The outer ring of a servo motor's stator core closes the magnetic circuit behind twelve teeth and holds the core in the housing. It is a 60 mm stack of 120 sheets; draw one sheet.

From the motor's axis:
- Teeth: 30° apart, 11 wide, tips at radius 56.1 with their corners rounded to 0.5. The ring is pressed over them along the axis and takes their torque, 28.65 N m at peak.
- Bobbins on the teeth end at radius 54.55 and must not creep outward.
- Housing: aluminium, bore 122 H7. It can be heated to 170 °C for assembly and may reach 105 °C in use. The core's heat leaves through this joint.
- A 4 mm pin through the housing reaches in to radius 59, in line with one tooth. It must hold the core if the housing lets go, but must not disturb the fit before then.

At 20,000 motors, that makes 2.4 million sheets a year.

The ring carries alternating flux, so it is stamped from 0.5 mm M400-50A electrical steel.

Outside it measures 122.2 mm, 0.2 mm more than the housing's bore. At 170 °C the aluminium opens by about 0.43 mm, so the stack drops in and is gripped as it cools. That contact also carries the heat away.

Inside are twelve flats at radius 54.6, which shut the bobbins in with 0.05 mm of play. Each flat has a notch 10.96 wide and 1.5 deep, so a tooth's tip sits 0.04 mm tight and its side force goes straight into the ring.

The pin's groove is 4.4 wide and 2.6 deep. That leaves 0.2 mm either side of the pin and 0.5 mm under it, so the pin stays idle while the shrink fit holds. The groove lies behind a tooth. There the flux parts to left and right, and the 2.4 mm of steel left under the groove carries little of it.

CAD program (CadQuery, mm):

```python
"""Yoke lamination."""

import math
import cadquery as cq

FRAME = 130
CORE_DRAFT = 2
SLOTS, FIRST_TOOTH = 12, 120
SHEET = 0.5
STATOR_D = 122
STATOR_SHRINK = 0.2  # interference when cold; the housing is heated to 170 C for assembly
LOCK_D = 4
LOCK_LONG = 6
LOCK_PLAY = 0.4
LOCK_CLEAR = 0.5
LOCK_R = 0.5
TOOTH = 11
SLOT_OUTER = 54.6
SHEET_R = 0.25
TIP_DEEP = 1.5
TIP_TIGHT = 0.04


def polar(r, degrees):
    return r * math.cos(math.radians(degrees)), r * math.sin(math.radians(degrees))


def turned(x, y, degrees):
    c, s = polar(1, degrees)
    return x * c - y * s, x * s + y * c


def lean(high, degrees=CORE_DRAFT):
    return high * math.tan(math.radians(degrees))


def yoke_line():
    """The yoke's inside, twelve flats with a notch in each, as (x, y)."""
    flank = (TOOTH - TIP_TIGHT) / 2
    half = [(SLOT_OUTER + TIP_DEEP, flank), (SLOT_OUTER, flank)]
    flat = [*[(x, -y) for x, y in half[::-1]], *half, (SLOT_OUTER, lean(SLOT_OUTER, 180 / SLOTS))]
    return [turned(x, y, 360 / SLOTS * k) for k in range(SLOTS) for x, y in flat]


def lock_groove():
    """The stator pin's groove in the yoke's rim. It lies behind the tooth at -30 degrees, where the flux parts and little of it passes. In the motor the sheet is turned by FIRST_TOOTH, which brings the groove to the top."""
    return (
        cq.Workplane("XY")
        .center(FRAME / 2 - LOCK_CLEAR - LOCK_LONG / 2, 0)
        .rect(LOCK_LONG, LOCK_D + LOCK_PLAY)
        .extrude(SHEET)
        .edges("|Z")
        .fillet(LOCK_R)
        .rotate((0, 0, 0), (0, 0, 1), 90 - FIRST_TOOTH)
    )


inside = cq.Workplane("XY").polyline(yoke_line()).close().extrude(SHEET).edges("|Z").fillet(SHEET_R)

result = (
    cq.Workplane("XY")
    .circle((STATOR_D + STATOR_SHRINK) / 2)
    .extrude(SHEET)
    .cut(inside)
    .cut(lock_groove())
)
```
